Two of these members tie the outer arms of a scissor lift into a frame. The arms are tubes 60 mm high with 4.5 mm corner radii, and their inner faces stand 420 mm apart; the member is welded between them. When a person sits on one corner of the table, one arm's end is pushed down with 1.2 kN while the other's is pulled up with 0.2 kN, 500 mm from the centre pivot. The member must keep the arms from twisting apart, even if it takes the whole of this alone. We need 2,000 a year, coated after welding.

The two arm ends differ by 1.4 kN, which is a couple of 0.7 kN each way. At 500 mm that puts up to 350 Nm of twist into the member, so it needs a closed section.

A 60 x 40 x 3 tube in S355 encloses about 2,100 mm² within its wall's middle line: 350,000 / (2 × 2,100 × 3) = 28 MPa. A channel of the same outline, in plain torsion, would be past 800 MPa.

The tube lies flat, with its 40 mm side upright. The arm's face is flat for 51 mm, so 5.5 mm remains above and below for the fillet weld.

It's sawn square to 420 mm. A 4 mm hole in one wall lets the air out while the ends are welded shut.

CAD program (CadQuery, mm):

```python
"""Outer cross tube, drawn on edge: its 60 mm side stands along Z here, but lies along the arms in the lift."""

import cadquery as cq

RAIL, LIGHT, HEAVY = (30, 60, 3, 4.5), (40, 60, 3, 4.5), (40, 60, 5, 6)  # tubes: width, height, wall, corner radius
TUBE_W, END_W = RAIL[0], HEAVY[0]
OUTER_Y = 225
OUTER_FACE = OUTER_Y - TUBE_W / 2


def make_tube(section, length):
    w, h, wall, r = section
    outer = cq.Workplane("XY").box(length, w, h).edges("|X").fillet(r)
    inner = cq.Workplane("XY").box(length, w - 2 * wall, h - 2 * wall).edges("|X").fillet(r - wall)
    return outer.cut(inner)


section = LIGHT
length = 2 * OUTER_FACE

vent = cq.Workplane("XZ").center(length / 4, 0).circle(4 / 2).extrude(END_W)  # vent for welding

result = make_tube(section, length).cut(vent)
```
